- Three of these hold a brake's fixed plate at the right distance from its magnet, and guide the armature between them.
- Between plate and magnet lie a friction disc of 3 mm and the armature of 4.8 mm. The free gap left must be 0.2 mm, within 0.02, although disc and armature vary from brake to brake.
- An M3 screw runs through each spacer, from the plate into the magnet's body.
- The armature slides along the spacers on open slots 5.65 mm wide, and must not jam.
- Side load: the armature's share of the torque, 3.25 N m, on three spacers 32.5 mm from the axis.
- Dry, for the life of the motor.
- 60,000 a year.

The length is the whole point: 4.8 + 3 + 0.2 = 8 mm. Holding disc and armature to hundredths would be harder than choosing a spacer, so the ends are ground in grades 0.02 mm apart, and each brake gets three of one grade.

The shape is a plain tube. At 60,000 a year it is cold-headed and pierced from C10C wire, with almost no waste, then phosphated.

The outside is 5.5 mm. In a 5.65 mm slot that leaves 0.075 mm a side, enough to slide, and at a radius of 32.5 mm only 0.13 degree of rock. Each spacer takes 3.25 / 0.0325 / 3 = 33 N from the armature. The 3.2 mm bore keeps the spacer close on its screw, and leaves a wall of 1.15 mm.

CAD program (CadQuery, mm):

```python
"""Brake spacer."""

import cadquery as cq

BRAKE_L = 18
BRAKE_SEAT = 133
BRAKE_Z = BRAKE_SEAT - BRAKE_L
AIR_GAP = 0.2
ARMATURE_T = 4.8
DISC_T = 3
ARMATURE_Z = BRAKE_Z - AIR_GAP - ARMATURE_T
DISC_Z = ARMATURE_Z - DISC_T
SPACER_D = 5.5
SPACER_BORE = 3.2
SPACER_L = BRAKE_Z - DISC_Z

result = (
    cq.Workplane("XY")
    .circle(SPACER_D / 2)
    .circle(SPACER_BORE / 2)
    .extrude(SPACER_L)
)
```
